A drone's spray lance hangs beside two of its legs, on one of these at each. The datum is the axis of an M6 thread in a lug on the leg. Seen from the front, x points left, outward and square to the leg, and y up the leg; depths run forward from the lug's end face.

1. The lug is 16 x 16 mm. A hand knob with an M6 stud holds the bracket to it.
2. The lance's axis runs fore and aft through x -47.8, y -22.9. It carries a ring 30 mm across with a groove, 28 mm across and 6 wide, centred at depth 4.
3. An M5 x 16 thumb screw bears in that groove and holds the lance.
4. Loads: 150 N across the lance, 100 N along it.
5. The bracket must not turn on its stud.
6. Outdoors; fitted and removed by hand.
7. 400 a year.

One stud can't stop a part from turning under a load 50 mm to its side. So the back has a keyway, 2 mm deep and 16.2 wide, that fits over the lug. It runs right across the plate, so the cutter passes straight through.

The plate is 12 mm thick. With the lug 2 mm deep in it, its middle lies at depth 4, exactly over the ring's groove, and the thumb screw's thread goes in at mid-thickness.

The eye is bored to 30.2 mm so that the ring slides in by hand. Below it, the edge lies 27 mm from the lance's axis. That leaves some 12 mm of M5 thread, and the screw reaches the groove with 3 mm to spare under its collar.

It is milled from 6061-T6, with 11 mm corners, then drilled, tapped and anodised.

The model, in FreeCAD:

```python
"""Lance bracket. x and y are the brief's; z = 0 is the plate's front face and z runs rearward, so the lug's end face lies at z = 10 and a depth is 10 - z."""

import math
import FreeCAD as App
import Part
from FreeCAD import Vector

CLEAR = {2.5: 2.9, 3: 3.4, 4: 4.5, 5: 5.5, 6: 6.6}
SKID_X = 359
SKID_Z = 20
SPLAY = 21
THUMB_S = 384
LANCE_X = -185
LANCE_Z = 340
COLLAR_H = 16
BRACKET_T = 12
BRACKET_KEY = 2
BRACKET_BOSS = 27
RING_D = 30


def hole(at, along, d, depth):
    return Part.makeCylinder(d / 2, depth, at, along)


def block(xs, ys, zs):
    size = [abs(b - a) for a, b in (xs, ys, zs)]
    return Part.makeBox(*size, Vector(min(xs), min(ys), min(zs)))


Y = Vector(0, 1, 0)
Z = Vector(0, 0, 1)


def on_leg(x, z):
    """A point beside the left legs, in a leg's own x and z."""
    out, up, a = -x - SKID_X, z - SKID_Z, math.radians(SPLAY)
    return out * math.cos(a) + up * math.sin(a), up * math.cos(a) - out * math.sin(a)


BRACKET_EYE = (on_leg(LANCE_X, LANCE_Z)[0], on_leg(LANCE_X, LANCE_Z)[1] - THUMB_S)


def make_lance_bracket():
    eye_x, eye_y = BRACKET_EYE
    plan = [(14, 14), (-14, 14), (eye_x - 18, eye_y + 13), (eye_x - 18, eye_y - BRACKET_BOSS), (eye_x + 14, eye_y - BRACKET_BOSS), (14, -10)]
    outline = Part.makePolygon([Vector(x, y, 0) for x, y in plan + plan[:1]])
    bracket = Part.Face(outline).extrude(Vector(0, 0, BRACKET_T))
    bracket = bracket.makeFillet(11, [e for e in bracket.Edges if e.BoundBox.ZLength > BRACKET_T / 2])
    bracket = bracket.cut(hole(Vector(0, 0, -1), Z, CLEAR[6], BRACKET_T + 2))
    bracket = bracket.cut(hole(Vector(eye_x, eye_y, -1), Z, RING_D + 0.2, BRACKET_T + 2))
    bracket = bracket.cut(block((-100, 100), (-COLLAR_H / 2 - 0.1, COLLAR_H / 2 + 0.1), (BRACKET_T - BRACKET_KEY, BRACKET_T)))
    bracket = bracket.cut(hole(Vector(eye_x, eye_y, BRACKET_T / 2), -Y, 5, BRACKET_BOSS))
    return bracket.removeSplitter()


result = make_lance_bracket()
Part.show(result)
```
